Behind the glass chamber of a laboratory balance stands a hollow tower that houses the electronics, closes the chamber's rear and carries the roof. Measured from the pan axis, it stands between a housing at height 87.5 mm and a roof at 316.5 mm, both held by M3 screws at x ±89.5, y 88 and 134; glass doors slide past with inner faces at x ±94.3, and their knobs strike 6 mm bumpers on its front at x ±88, y 75. From behind it takes a 142 mm wide circuit board and two covers, 165 mm wide and up to 1.5 mm thick, flush at y 152 with M3 screws at x ±77, heights 107.5, 144.5 and 297 mm; the chamber wants depth in the middle, and 3,000 are needed a year.

Everything the tower has to do can be drawn in one section, so I extrude it in 6063-T6, saw it to 229 mm and tap it in a jig. The back stays open, which gives access and lets the die do without a core.

The walls are 2.5 mm. The front wall curves from y 75 at the sides to y 97 in the middle, which gives the chamber 22 mm more depth there and leaves flat strips outside for the bumpers. The sides stand at x ±93.3, 1 mm clear of the doors.

Four solid round ribs, 6.4 mm across, run the full height and take the M3 threads at both ends. At the rear, flanges 4 mm thick give the cover screws eight turns of thread. They leave 146 mm between them, so the 142 mm board passes, and they sit 1.5 mm deep to bring the thicker cover flush.

The model, in OpenSCAD:

```openscad
// Tower. Its foot lies at z = 0, which is height 87.5 mm in the brief; x and y run from the pan axis.

$fn = 96;

PLINTH_Z = 87.5;
TOWER_TOP_Z = 316.5;
TOWER_X = 93.3;
TOWER_FRONT_Y = 75;
TOWER_REAR_Y = 152;
TOWER_WALL = 2.5;
FLANGE_T = 4;
BAY_X = 80;
BAY_Y = 97;
TOWER_PORTS = [for (x = [-89.5, 89.5], y = [88, 134]) [x, y]];
REBATE_X = 82.8;
REAR_SCREW_X = 77;
PANEL_T = 1.5;
PANEL_SCREW_Z = [144.5, 297];
SOCKET_Z = 107.5;
FLANGE_Y = TOWER_REAR_Y - PANEL_T;
UP = [0, 0, 0];
DOWN = [180, 0, 0];
FRONT = [90, 0, 0];
SIDES = [-1, 1];
TOWER_H = TOWER_TOP_Z - PLINTH_Z;

M3 = 3;
M3_DRILL = 2.5;
M3_PITCH = 0.5;
ARC_STEPS = 64;
eps = 0.01;

// What drill and tap take away, from the origin up along z.
module tapped(length) {
    r = M3_DRILL / 2;
    depth = length + 4 * M3_PITCH;
    rotate_extrude()
        polygon([
            [0, -eps], [M3 / 2, -eps], [M3 / 2, length],
            [r, length], [r, depth], [0, depth + 0.6 * r]
        ]);
}

// The tower's outline, with the concave wall toward the chamber.
module tower_plan() {
    right = [
        [BAY_X, TOWER_FRONT_Y], [91, TOWER_FRONT_Y], [91, 84],
        [TOWER_X, 84], [TOWER_X, TOWER_REAR_Y]
    ];
    rise = BAY_Y - TOWER_FRONT_Y;
    bay_r = (BAY_X * BAY_X + rise * rise) / (2 * rise);
    bay_a = asin(BAY_X / bay_r);
    polygon([
        each right,
        for (i = [len(right) - 1 : -1 : 0]) [-right[i][0], right[i][1]],
        for (i = [1 : ARC_STEPS - 1])
            let (a = bay_a * (2 * i / ARC_STEPS - 1))
            [bay_r * sin(a), BAY_Y - bay_r + bay_r * cos(a)]
    ]);
}

// A rectangle centred on x, from y upward.
module strip(width, y, height) {
    translate([-width / 2, y]) square([width, height]);
}

module tower_section() {
    difference() {
        union() {
            difference() {
                tower_plan();
                offset(delta = -TOWER_WALL) tower_plan();
            }
            strip(2 * (REBATE_X + TOWER_WALL), FLANGE_Y - TOWER_WALL, TOWER_WALL);
            strip(2 * (REAR_SCREW_X + 4), FLANGE_Y - FLANGE_T, FLANGE_T);
        }
        strip(2 * REBATE_X, FLANGE_Y, 5);
        strip(2 * (REAR_SCREW_X - 4), FLANGE_Y - 5, 10);
    }
    for (p = TOWER_PORTS)
        translate(p) circle(3.2);
}

module tower_holes() {
    for (p = TOWER_PORTS, end = [[0, UP], [TOWER_H, DOWN]])
        translate([p[0], p[1], end[0]]) rotate(end[1]) tapped(10.5);
    for (s = SIDES, z = [SOCKET_Z, each PANEL_SCREW_Z])
        translate([s * REAR_SCREW_X, FLANGE_Y, z - PLINTH_Z])
            rotate(FRONT) tapped(FLANGE_T + 1);
}

difference() {
    linear_extrude(TOWER_H) tower_section();
    tower_holes();
}
```
